Toothed belts pull the moving beam and carriage of an embroidery machine. Each belt must be gripped on a straight run, so that it pulls without slip and can be released for service.

Requirements:
- Belt: HTD 5M, 15 mm wide, pitch 5 mm, back 1.74 mm thick, teeth 2.06 mm high. It passes straight through and leaves at both ends.
- A flat steel face closes the part over the belt's back.
- Four M4 screws on a 24 x 24 mm square, centred on the belt, pass through the part.
- Pull: up to 520 N along the belt, reversing up to 1,000 times a minute.
- The belt must not creep when the pull reverses.
- 450 a year.

Friction alone would creep under a reversing pull, so the teeth carry it. Seven grooves at 5 mm pitch share 520 N, about 74 N a tooth.

The plate is milled from 6061-T6, 32 x 36 x 7 mm. A channel 1.5 mm deep takes the belt's back. The back is 1.74 mm thick, so tightening the screws squeezes it by 0.24 mm and removes the play. The grooves go 2.2 mm deeper, just more than the tooth height, and leave 3.3 mm of plate below.

A small end mill cuts each groove 3.2 mm wide with round ends. The grooves are therefore 17.2 mm long, so that the belt's corners still fit, and the channel is 17.6 mm wide to match. The four 4.5 mm holes stand just outside it.

The model, in CadQuery:

```python
"""Belt clamp. Its grooves take seven teeth of the HTD 5M belt; its channel is shallower than the belt's back, which it squeezes."""

import cadquery as cq

BELT_PITCH = 5
BELT_TOOTH = 2.06
WIDE_BELT = 15
CLAMP_SIZE = (32, 36)
CLAMP_T = 7
CLAMP_CHANNEL = 1.5
CLAMP_TEETH = 7
CLEARANCE = {3: 3.4, 4: 4.5, 5: 5.5, 6: 6.6, 8: 9}

CLAMP_HOLES = [(x, y) for x in (-12, 12) for y in (-12, 12)]

(width, length), reach = CLAMP_SIZE, WIDE_BELT / 2 - 0.5
grooves = [(k - CLAMP_TEETH // 2) * BELT_PITCH for k in range(CLAMP_TEETH)]

body = (
    cq.Workplane("XY")
    .box(width, length, CLAMP_T, centered=(True, True, False))
    .edges("|Z")
    .fillet(2)
)
channel = cq.Workplane("XY").rect(WIDE_BELT + 2.6, length + 4).extrude(CLAMP_CHANNEL)
teeth = (
    cq.Workplane("XY", origin=(0, 0, CLAMP_CHANNEL))
    .pushPoints([(0, y) for y in grooves])
    .slot2D(2 * (reach + 1.6), 2 * 1.6)
    .extrude(BELT_TOOTH + 0.14)
)
screws = cq.Workplane("XY").pushPoints(CLAMP_HOLES).circle(CLEARANCE[4] / 2).extrude(CLAMP_T)

result = body.cut(channel).cut(teeth).cut(screws)
```
